Design the rigid tip for the index and ring fingers of a robot hand, 240 a year. Measure z from the finger's base pivot toward the tip, and y from its centre line toward the back. The tip sits on an end bone 8.5 mm wide, whose fork lies within y −6 to 4.6 up to z 57.4 and whose tang runs on to z 68 between y 0 and 3.2, with an M2 thread along y at z 65. A 1.6 mm fillet fills the corner between fork and tang on the palm side. A pin head, 3.2 mm across and 0.7 mm high, stands on the right side of the fork, seen from the palm with the tip upward, at y −2.4, z 51.7. The segment before it is 15.2 mm wide, ends near z 50, and the tip bends 25° toward it on the palm side. A soft gripping pad is to be bonded to the palm side and takes 10 N. The finger may reach z 85 at most.

A rounded shape with a stepped socket inside, at 240 a year, is powder-printed in PA12 and painted. Milling would struggle with the socket.

The body starts 15 mm wide, to match the finger, and with its pad rounds off at z 77.8; the rigid part itself ends at about z 76.7. Its socket leaves at least 0.2 mm round the fork for printing tolerance, but the tang's palm face at y 0 is a true seat. The countersunk M2 screw enters from the palm side and pulls the tip against it. The load of the pad goes straight into the tang through a 1.8 mm floor.

That floor is also the pad's seat, at y −1.8, so the bonded pad hides the screw. Toward the end the seat turns back, and the pad can run on over the fingertip.

The lower edge on the palm side is cut off at a slope, which lets the tip bend without meeting the segment before it. A round pocket clears the pin's head.

The model, in build123d:

```python
"""Fingertip."""

import functools
import math
from build123d import *

GAP = 0.2
CLEARANCE = {1.6: 1.8, 1.7: 1.9, 2: 2.2, 3: 3.4}
COUNTERSINK = {2: 4.5, 3: 6.8}
FINGERS = {"index": (31.2, 129.5, 2, 25.2), "middle": (11.2, 129.5, 0, 32.5), "ring": (-9, 129.5, -2, 25.2), "little": (-29, 124.3, -5, 23.5)}
EYE_2 = (-2.4, 51.7)
PIN_HEAD_D = 3.2
PIN_HEAD_H = 0.7
END_W = 8.5
BONE_BACK = 4.7
END_FRONT = -6
END_SHOULDER = 57.4
TANG_FRONT, TANG_BACK, TANG_TOP, TIP_SCREW_Z = 0, 3.2, 68, 65
FINGER_W = 15.2
TIP_Z, PAD_FLOOR, PAD_START = 52.6, -1.8, 59.4
PAD_WRAP = [(PAD_FLOOR, -3.4), (-0.3, -1.8), (4.5, -0.8)]  # the pad runs on over the tip: y and z of its seat, from the tip's end
TIP_ROWS = [(0, 7.5, -7.8, 7.3), (0.25, 7.5, -8.2, 6.5), (0.5, 7.4, -8.3, 5.4), (0.7, 7.2, -7.7, 4.8), (0.85, 6.4, -6.3, 4.3),
            (0.94, 4.9, -4.6, 3.4), (0.985, 3, -2.9, 2), (1, 1.4, -1.5, 0.6)]


def outline(plane, corners):
    """A face through corners (u, v) or (u, v, corner radius)."""
    with BuildSketch(plane) as sketch:
        Polygon(*[c[:2] for c in corners], align=None)
        for u, v, radius in (c for c in corners if len(c) > 2 and c[2]):
            fillet(sketch.vertices().sort_by_distance((u, v))[0], radius)
    return sketch.sketch


def oval(plane, half, low, high, full):
    """A section between an ellipse (full 2) and a rectangle."""
    turns = [math.radians(a) for a in range(90, 450, 15)]
    reach = [(abs(math.cos(t)) ** full + abs(math.sin(t)) ** full) ** (-1 / full) for t in turns]
    points = [plane.from_local_coords((half * r * math.cos(t), (high + low + (high - low) * r * math.sin(t)) / 2)) for t, r in zip(turns, reach)]
    return Face(Wire([Edge.make_spline(points, periodic=True, parameters=list(range(len(points) + 1)))]))


def bore(start, along, d, depth, mode=Mode.SUBTRACT):
    add(Solid.make_cylinder(d / 2, depth, Plane(start, z_dir=along)), mode=mode)


def countersunk(start, along, d, depth, mouth=None):
    mouth = mouth or COUNTERSINK[d]
    bore(start, along, CLEARANCE[d], depth)
    add(Solid.make_cone(mouth / 2, 0, mouth / 2, Plane(start, z_dir=along)), mode=Mode.SUBTRACT)


def row_at(rows, z):
    """The sizes between two rows, on curves that never overshoot them."""
    rates = [[(v - u) / (b[0] - a[0]) for u, v in zip(a, b)] for a, b in zip(rows, rows[1:])]
    slopes = [rates[0], *([2 * p * q / (p + q) if p * q > 0 else 0 for p, q in zip(a, b)] for a, b in zip(rates, rates[1:])), rates[-1]]
    k = max(i for i, row in enumerate(rows[:-1]) if row[0] <= z)
    h = rows[k + 1][0] - rows[k][0]
    t = (z - rows[k][0]) / h
    return [(1 + 2 * t) * (1 - t) ** 2 * a + t * (1 - t) ** 2 * h * p + t * t * (3 - 2 * t) * b + t * t * (t - 1) * h * q
            for a, b, p, q in zip(rows[k], rows[k + 1], slopes[k], slopes[k + 1])]


def toward_tip(rows, count=14):
    """Rows that crowd toward a round end."""
    return [row_at(rows, rows[0][0] + (rows[-1][0] - rows[0][0]) * math.sin(math.pi / 2 * k / (count + 1)) / math.sin(math.pi / 2 * count / (count + 1))) for k in range(count + 1)]


@functools.cache
def tip_body(length, inset=0):
    return Solid.make_loft([oval(Plane.XY.offset(TIP_Z + t * (length - inset)), half - inset, front + inset, back - inset, 3).outer_wire() for t, half, front, back in toward_tip(TIP_ROWS)])


def tip_pad_room(length):
    """All that lies on the pad's side of its seat."""
    seat = [(-20, PAD_START - 6), (PAD_FLOOR, PAD_START + 3), *((y, TIP_Z + length + z) for y, z in PAD_WRAP), (PAD_WRAP[-1][0], 110), (-20, 110)]
    return Solid.extrude(outline(Plane.YZ.offset(-30), seat).face(), (60, 0, 0))


length = FINGERS["index"][3]

with BuildPart() as tip:
    add(tip_body(length))
    add(tip_pad_room(length), mode=Mode.SUBTRACT)
    extrude(outline(Plane.YZ, [(-10, 50), (1.5, 50), (-10, 58.8)]), FINGER_W, both=True, mode=Mode.SUBTRACT)
    socket = [(END_FRONT - GAP, 50), (BONE_BACK + GAP, 50), (BONE_BACK + GAP, END_SHOULDER - 1), (TANG_BACK + GAP, END_SHOULDER + 3), (TANG_BACK + GAP, TANG_TOP + 0.3),
              (TANG_FRONT, TANG_TOP + 0.3), (TANG_FRONT, END_SHOULDER + 1.8), (TANG_FRONT - 1.7, END_SHOULDER + GAP), (END_FRONT - GAP, END_SHOULDER + GAP)]
    extrude(outline(Plane.YZ, socket), END_W / 2 + GAP, both=True, mode=Mode.SUBTRACT)
    bore((0, *EYE_2), (1, 0, 0), PIN_HEAD_D + 2 * GAP, END_W / 2 + PIN_HEAD_H + GAP)
    countersunk((0, PAD_FLOOR, TIP_SCREW_Z), (0, 1, 0), 2, 5.6)

result = tip.part
```
